Please design the idler that presses a toothed track round its drive pulley on a pool cleaner. We need 120,000 a year.

Datum: the machine's middle plane, with x along the roller's axis. The roller turns on a fixed plastic stub that tapers from 25.6 mm across at x 162.4 to 25.1 mm at x 187. A shoulder at x 162 and a cover at x 187 keep it in place. The track runs from x 162 to 184 and touches the roller with the tips of its outer treads. These must run 26 mm from the axis, since that sets the track's tension.

Tension reaches 40 N, so the roller may see 80 N. It turns at about 64 rpm both ways, in pool water with some sand and no grease.

With no grease and only water in the bearing, acetal is the natural choice: it slides well on the stub and hardly swells. The load is light. 80 N over a bore about 25.6 × 24 mm is 0.13 MPa, so a plain bore is enough.

The outside is 52 mm at the inner end, as the track's tension asks, and tapers to 51.5 mm at the outer end for draft. The treads so run 0.1 mm nearer the axis on average. With two rollers to a track, each wrapped by 64 degrees, that takes about 0.25 mm off the 14 mm by which the track is stretched, or under 1 N of its 40 N. The roller is 24.1 mm long and covers nearly the track's full width, with 0.9 mm of end play between shoulder and cover. The bore tapers with the stub and keeps 0.5 mm of play on the diameter, which lets sand through.

A solid roller would be 13 mm thick between bore and rim and would sink as it cools. I core it from both faces, which leaves a hub and a rim about 2.5 mm thick, joined by a 2.6 mm web in the middle.

CAD program (OpenSCAD, mm):

```openscad
// Guide roller. Holds the track round the pulley. Built along z, which is the brief's x: the distance from the machine's middle plane.

$fn = 96;

DRAFT = 0.6;
PLAY = 0.5;                                 // on the diameter of a wet plain bearing
FLANGE_X = 186.5;
GUIDE_D = 52;
GUIDE_X = 162.4;
STUB_D = 26;
STUB_ROOT = 145;
eps = 0.01;

function stub_d(x) = STUB_D - 2 * (x - STUB_ROOT) * tan(DRAFT);

// A cone along z that narrows with the draft from start to end.
module boss(start, end, d) {
    length = end - start;
    translate([0, 0, start])
        cylinder(h = length, d1 = d, d2 = d - 2 * length * tan(DRAFT));
}

// A ring-shaped pocket with draft on both walls, open at root.
module pocket(inner, outer, root, tip) {
    lean = abs(tip - root) * tan(DRAFT);
    mouth = root + sign(root - tip) * eps;
    rotate_extrude()
        polygon([
            [inner, mouth], [outer, mouth], [outer, root],
            [outer - lean, tip], [inner + lean, tip], [inner, root]
        ]);
}

middle = (GUIDE_X + FLANGE_X) / 2;

difference() {
    boss(GUIDE_X, FLANGE_X, GUIDE_D);
    for (side = [[GUIDE_X, middle - 1.3], [FLANGE_X, middle + 1.3]])
        pocket(STUB_D / 2 + 2.6, GUIDE_D / 2 - 2.6, side[0], side[1]);
    boss(GUIDE_X - eps, FLANGE_X + eps, stub_d(GUIDE_X - eps) + PLAY);
}
```
